- Trips a roller limit switch shortly before a slide meets its solid stop. Four per machine: two on a column, two on a boom.
- Held by one M8 x 70 screw, square to its mounting face; 8 mm of thread is available there.
- Switch roller: 12 mm across, 5 mm wide. It travels parallel to the mounting face, with its middle 58 mm out on the column and 47 mm out on the boom.
- The roller's free tip passes 17 mm from the screw's axis, and is level with that axis at the solid stop.
- The switch opens at 2 mm of plunger travel and allows 5 mm. It should open about 7 mm before the stop.
- A plate edge passes 23 mm from the axis.
- The trip point needs a little adjustment.
- 240 a year.

A round cam has its ramp all round, so nobody has to set its angle. At 40 mm diameter it pushes the plunger 3 mm at the stop, inside the 5 mm allowed. At 7 mm before the stop, √(26² - 7²) - 23 gives 2.0 mm, where the switch opens. The passing plate edge keeps 3 mm of room.

It is 62 mm long. The column's roller reaches 60.5 mm out and the boom's less, so one length serves all four places and leaves 8 mm of the screw for the thread.

The bore is 9 mm round an M8 screw. That play lets the cam shift half a millimetre each way before it is tightened, which trims the trip point without a slot.

It is turned from C45 bar and blackened, with small chamfers at the edges. It needs no other machining.

The part in OpenSCAD (millimetres):

```openscad
// Trip cam.

$fn = 96;

CAM_D = 40;
CAM_BORE = 9;
CAM_L = 62;
CHAMFER = 0.3;

// A ring standing on z = 0, with all four of its circular edges chamfered.
module ring(outside, inside, length, c) {
    ro = outside / 2;
    ri = inside / 2;
    rotate_extrude()
        polygon([
            [ri + c, 0],
            [ro - c, 0],
            [ro, c],
            [ro, length - c],
            [ro - c, length],
            [ri + c, length],
            [ri, length - c],
            [ri, c]
        ]);
}

ring(CAM_D, CAM_BORE, CAM_L, CHAMFER);
```
